Please design the pin for a hinge between the plastic base and lid of a portable power station's case. There are two hinges per case, so 2,400 pins a year. Each hinge has five knuckles in a row, 19.5 mm long at 20 mm pitch, 99.5 mm overall. The first, third and fifth belong to the base and have 2.8 mm bores. The other two belong to the lid and have 3.25 mm bores. The lid must swing freely through 105°, while the pin stays put in the base without any further part. It goes in endways from the outer end of the row. The case stands in the rain and gets thrown into vans. For a 20 g knock, take the lid as 2 kg and ignore its latches: 2 × 20 × 9.81 = 392 N, or 196 N on each hinge.

A headless rod does this job, so the pin is cut from drawn 3 mm stainless 304, which stands the rain without a coating.

The diameter lies between the two bores. In the base's 2.8 mm knuckles the pin is 0.2 mm oversize, so it grips there. A plain press fit alone wouldn't last, since plastic slackens with time. So the outer end has a straight knurl over its last 8 mm, rolled up to 3.2 mm. Its crests bite 0.2 mm deep in the outer knuckle, where a plain rod would press only 0.1 mm, so the pin needs no head or clip. It is pressed in plain end first, and the knurl enters only that knuckle. In the lid's 3.25 mm knuckles it has 0.25 mm of play, and the lid turns on it.

The knock puts 196 / 2 = 98 N on each lid knuckle. The pin carries that in two shear planes: 98 / (2 × 7.07 mm²) = 7 MPa, which is very little for steel. Bending counts for more. With the load spread over the lid knuckle's 19.5 mm, and the base's knuckles as mere props 20.5 mm apart, the moment is 98 / 2 × (20.5 / 2 − 19.5 / 4) = 263 N mm. Over a section modulus of 2.65 mm³ that makes 99 MPa, about half of the 205 MPa at which even soft 304 yields.

At 100 mm long, it fills all five knuckles and stands out 0.25 mm at each end. Both ends taper to 2.4 mm over 0.3 mm, so that the pin finds its way into the 2.8 mm bores.

The model, in OpenSCAD:

```openscad
// Hinge pin, standing on its inner end. The knurl round its outer end, at the top, bites in the base's outer knuckle.

$fn = 96;

knuckle_pitch = 20;
knuckles = 5;
hinge_pin_d = 3;
knurl_l = 8;
knurl_d = 3.2;
knurl_grooves = 20;
knurl_deep = 0.225;  // rolled so deep, the grooves raise the 3 mm rod to knurl_d

d = hinge_pin_d;
length = knuckles * knuckle_pitch;

r = d / 2;
end = 0.1 * d;
crest = knurl_d / 2;
root = crest - knurl_deep;
knurl_z = length - knurl_l;

difference() {
    rotate_extrude()
        polygon([
            [0, 0],
            [0.8 * r, 0],
            [r, end],
            [r, knurl_z],
            [crest, knurl_z + crest - r],
            [crest, length - end],
            [0.8 * r, length],
            [0, length]
        ]);

    // the knurl's grooves, 90 degrees wide
    for (k = [0 : knurl_grooves - 1])
        rotate([0, 0, k * 360 / knurl_grooves])
            translate([0, 0, knurl_z])
                linear_extrude(height = knurl_l + 1)
                    polygon([[root, 0], [root + 1, -1], [root + 1, 1]]);
}
```
